Needed: 100 a year of the motor housing for a robot's ankle joint. It holds the motor's stator, the rotor shaft's rear bearing and a brake, and is clamped between the reducer and the leg casting.

Depths count from the face that meets the reducer's bearing plate.

- Bearing plate: a 100 mm pilot, 1.5 mm long, enters the housing.
- Casting: a 126 mm bore with a shoulder at depth 5; beyond it a 108 mm bore. Twelve M5 screws on a 117 mm circle pass through into the casting. Two countersunk M2 screws on that circle, put in from the casting's side, hold the unit together on the bench; their heads must lie below the face that meets the shoulder.
- Stator: 100 mm across, depth 10.5 to 32.5; its windings, 97 mm across, end at 39.5. Peak torque 10 N m; air gap 0.6 mm.
- Rear bearing: 42 by 7 mm, from depth 40.5, floating on a 0.7 mm wave washer.
- Brake: seats at depth 49.5, with a 44 mm socket and three M3 screws on a 60 mm circle. A 4.5 mm motor lead passes on the same circle.
- Cables: the leg's, up to 4 mm thick, run outward behind the housing at depth 60, past its outer edge.

An air gap of 0.6 mm means that stator and rear bearing must share one axis. A turned part gives that directly: flange, stator bore and bearing seat are cut in one chucking. 6061-T6 also carries the motor's heat to the casting.

The stator is bonded in a 100.05 mm bore against a small ledge at its far end. The bond has π × 100 × 22 = 6,900 mm² and sees 10,200 / 50 / 6,900 = 0.03 MPa, so no key is needed. Outside, the barrel is 105 mm across. That leaves a wall of about 2.5 mm and 1.5 mm of air to the casting.

The flange is 5 mm thick and 125.8 mm across, a loose fit, because the reducer does the centring. The end wall is 9 mm thick. It holds the bearing seat, 7.7 mm deep to leave room for the washer, and gives the brake's M3 screws their full thread. A 1 mm spigot, 43.96 mm across, centres the brake. The screw and lead holes are drilled in a jig afterwards.

CAD program (FreeCAD, mm):

```python
"""Stator housing 40. z = 0 is the joint's output face; the face that the brief's depths count from lies at z = -57, and depths run toward -z."""

import math
import FreeCAD as App
import Part
from FreeCAD import Vector

CLEAR = {2: 2.4, 5: 5.5}
SLIP, BOND, SEAT, FREE_FIT = 0.04, 0.05, 0.012, 0.2  # on the diameter: pilots, bonded seats, bearing seats, faces that locate nothing
LEAD_IN = 0.3
UP, DOWN = Vector(0, 0, 1), Vector(0, 0, -1)
BRAKE_PILOT = 1
WASHER_ROOM = 0.7

bearing_d, bearing_width = 42, 7  # 6806
brake_d, screw, circle, lead = 68, 3, 60, 5
d, length, flange = 126, 52, 5
bolt, bolt_circle, bolts = 5, 117, 12
stator, stack, turns = 100, 22, 7

seat = length + 2 * flange  # the face that bears on the link
housing_d = stator + 5
stack_top = length + bearing_width + 1.5 + turns
wall = stack_top + stack + turns + 1
brake = wall + bearing_width + 2


def ring(circle, count, z=0, start=0):
    """Points of a bolt circle."""
    angles = [math.radians(start + 360 * k / count) for k in range(count)]
    return [Vector(circle / 2 * math.cos(a), circle / 2 * math.sin(a), z) for a in angles]


def broken(profile, size=LEAD_IN):
    """A turned outline of (diameter, z), with a lead-in on every square outside corner; a third value sets that chamfer."""
    points = [Vector(p[0] / 2, p[1], 0) for p in profile]
    sense = sum(a.cross(b).z for a, b in zip(points, points[1:] + points[:1]))
    out = []
    for k, p in enumerate(points):
        back, ahead = points[k - 1] - p, points[(k + 1) % len(points)] - p
        c = profile[k][2] if len(profile[k]) > 2 else size
        room = min(back.Length, ahead.Length)
        outside = ahead.cross(back).z * sense > 0
        back.normalize()
        ahead.normalize()
        if outside and abs(back.dot(ahead)) < 0.01 and room > 1.5 * c:
            out += [p + back * c, p + ahead * c]
        else:
            out.append(p)
    return [(round(2 * p.x, 3), round(p.y, 3)) for p in out]


def spun(profile):
    points = [Vector(d / 2, 0, z) for d, z in profile]
    face = Part.Face(Part.makePolygon(points + points[:1]))
    return face.revolve(Vector(0, 0, 0), Vector(0, 0, 1), 360)


def hole(at, along, d, depth):
    return Part.makeCylinder(d / 2, depth + 0.5, at - along * 0.5, along)


def countersink(at, along, sink):
    r = sink / 2 + 0.5
    return Part.makeCone(r, 0, r, at - along * 0.5, along)


top, rim, floor = -length - flange, -stack_top - stack, -wall - bearing_width - WASHER_ROOM
heel = 4 if housing_d > brake_d + 20 else LEAD_IN  # heel: the outer edge at the brake's end; the leg's cables pass it, so it gets a wide chamfer
pilot = bearing_d + 2 - SLIP

housing = spun(broken([
    (stator + BOND, top),
    (d - FREE_FIT, top),
    (d - FREE_FIT, -seat),
    (housing_d, -seat),
    (housing_d, -brake, heel),
    (pilot, -brake),
    (pilot, -brake - BRAKE_PILOT),
    (bearing_d - 3, -brake - BRAKE_PILOT),
    (bearing_d - 3, floor),
    (bearing_d + SEAT, floor),
    (bearing_d + SEAT, -wall),
    (stator - 1.5, -wall),
    (stator - 1.5, rim),
    (stator + BOND, rim),
]))

thick = brake - wall + 0.5
tools = [hole(p, DOWN, CLEAR[bolt], flange + 0.5) for p in ring(bolt_circle, bolts, top, 180 / bolts)]

# Two M2 screws hold housing and bearing plate on the reducer until the cartridge is in its link.
for p in ring(bolt_circle, 2, -seat):
    tools.append(hole(p, UP, CLEAR[2], flange + 0.5).fuse(countersink(p, UP, 4.9)))

# The three screws that hold brake, carrier and board.
tools += [hole(p, UP, screw, thick) for p in ring(circle, 3, -brake, 90)]

# Where the motor's leads come through.
tools.append(hole(ring(circle, 3, -brake, 30)[0], UP, lead, thick))

result = housing.cut(tools)
Part.show(result)
```
